Where a 9 mm cable leaves the handle of a test plug it must not kink, even when a 1 kg instrument hangs from it. Distances run along the cable from the point where it crosses the handle's end face. That face is tilted 27° to the cable's cross-section; it is a 2.5 mm wall with an 18 mm hole, and at least 42 mm across. From 20 mm outward the cable wears a stiffer tube, 11.5 mm across, which must not creep into the handle. The eye of a dust cap's strap, 3 mm thick with a 26 mm hole, has to stay put round this part at 20 mm, and should go on by hand. Used outdoors. Nobody wants a screw or glue here.

EPDM bends with the cable and stands the weather, and one rubber moulding can also fasten itself. A tapered bead, 21 mm across, is pushed through the 18 mm hole and buttons behind the wall, while a flange of 38 mm lies on the outside.

The sleeve reaches 45 mm along the cable and tapers to 26 mm at its end, so stiffness falls off gradually. Twelve pockets cut 2.5 to 3.1 mm into the outside and soften it further; the core between them and the cable stays whole. The tilted face makes the belly side longer, and four of the pockets are on that side only.

The bore is 9 mm up to the stiffer tube, then 10.3 mm. The rubber thus squeezes the 11.5 mm tube, and the step stops it from creeping inward.

At 20 mm a groove, 3 mm wide and 25 mm across its floor, holds the strap's eye between shoulders about 2 mm high.

CAD program (OpenSCAD, mm):

```openscad
// Bend sleeve. Z runs outward along the cable, which crosses the handle's
// end face at z = 126: the brief's distances start there. The belly side is at -X.

$fn = 96;

WALL = 2.5;
CABLE_D = 9;
STRAP_T = 3;
END_FACE_Z = 126;
END_FACE_TILT = -27;
EYE_S = 146;
EYE_D = 25;
SLEEVE_END = 171;
SHRINK_D = 11.5;
SLEEVE_NECK = 18;
SLEEVE_BORE = SHRINK_D - 1.2;
RIM_R = 0.8;
eps = 0.01;

// A solid about Z through corners [diameter, z].
module turned(corners) {
    rotate_extrude()
        polygon([for (c = corners) [c[0] / 2, c[1]]]);
}

// The space between two heights over the tilted end face.
module end_slab(low, high) {
    translate([0, 0, END_FACE_Z])
        rotate([0, END_FACE_TILT, 0])
            translate([-50, -50, low])
                cube([100, 100, high - low]);
}

module sleeve_bore() {
    turned([[0, 60], [CABLE_D, 60], [CABLE_D, EYE_S],
            [SLEEVE_BORE, EYE_S], [SLEEVE_BORE, 220], [0, 220]]);
}

module pockets() {
    difference() {
        for (p = [[163, 4.5, [-1, 1]], [154.5, 5, [-1, 1]], [135, 5, [-1]], [129, 3, [-1]]])
            for (side = p[2], y = [-12, 12])
                translate([side * (p[1] > 3 ? 14 : 19) - 10, y - 10, p[0]])
                    cube([20, 20, p[1]]);
        turned([[0, 120], [27, 120], [21, SLEEVE_END], [0, SLEEVE_END]]);
    }
}

// Tapered body with a rounded rim at its top.
module body() {
    rotate_extrude()
        intersection() {
            offset(r = RIM_R) offset(delta = -RIM_R)
                polygon([[-33.5 / 2, 120], [33.5 / 2, 120],
                         [26 / 2, SLEEVE_END], [-26 / 2, SLEEVE_END]]);
            translate([0, 100]) square([30, 100]);
        }
}

module sleeve() {
    difference() {
        union() {
            difference() {
                intersection() {
                    body();
                    end_slab(4, 80);
                }
                pockets();
                turned([[EYE_D, EYE_S - STRAP_T / 2], [40, EYE_S - STRAP_T / 2],
                        [40, EYE_S + STRAP_T / 2], [EYE_D, EYE_S + STRAP_T / 2]]);
            }
            // waist, flange and neck
            for (p = [[27, 2.2 - eps, 4 + eps], [38, 0, 2.2], [SLEEVE_NECK, -WALL - eps, eps]])
                intersection() {
                    translate([0, 0, 100]) cylinder(d = p[0], h = 60);
                    end_slab(p[1], p[2]);
                }
            // bead
            intersection() {
                turned([[0, 110], [SLEEVE_NECK - 2, 110], [SLEEVE_NECK + 3, 116],
                        [SLEEVE_NECK + 3, 140], [0, 140]]);
                end_slab(-40, -WALL);
            }
        }
        sleeve_bore();
    }
}

sleeve();
```
